Two people lift a 34 kg rover by slots in its side shelves, one slot a side. The shelf is 2 mm sheet, and its bare edge cuts into the fingers. Make that edge comfortable to carry.

The slot is 100 x 20 mm with round ends, its length along the shelf. From the slot's outer edge, the underside of the shelf is flat for 13 mm outward. Then the sheet bends down into a lip, whose inner face is 15 mm from the slot and whose lower edge hangs 6 mm below the shelf's underside. Fingers come up through the slot from below and close round the strip between slot and lip.

Each side carries 167 N. The part sees dust, sun and gloves. Four a year are needed.

167 N on a 2 mm edge under an 85 mm hand is about 1 MPa, which hurts. A bar that fills the strip between slot and lip spreads the load over 12.5 mm, at about 0.16 MPa.

The bar is 100 mm long, as long as the slot, and ends 0.5 mm before the lip's bend begins, so it lies flat on the sheet. It is 6 mm deep, which brings it level with the lip's lower edge; the fingers feel no step there. The lower edge on the slot's side, where the fingers curl round, has a 5 mm radius, and the outer one 2 mm.

Lifting presses the bar against the shelf, so glue only has to keep it in place. It is printed in PA12, which needs no tool and isn't cold to the touch like metal.

CAD program (OpenSCAD, mm):

```openscad
// Hand grip. Under a shelf, between the hand slot and the lip

$fn = 96;

HANDLE_L = 100;
GRIP_W = 12.5;
GRIP_H = 6;
GRIP_R = 5;
EDGE_R = 2;

// Points of a quarter circle, counter-clockwise from angle start
function quarter(centre, r, start) = [
    for (i = [0 : $fn / 4])
        let (a = start + i * 360 / $fn)
        centre + r * [cos(a), sin(a)]
];

module grip_profile() {
    polygon(concat(
        [[0, 0]],
        quarter([GRIP_R, GRIP_R - GRIP_H], GRIP_R, 180),
        quarter([GRIP_W - EDGE_R, EDGE_R - GRIP_H], EDGE_R, 270),
        [[GRIP_W, 0]]
    ));
}

module grip() {
    rotate([90, 0, 0])
        linear_extrude(height = HANDLE_L, center = true)
            grip_profile();
}

grip();
```
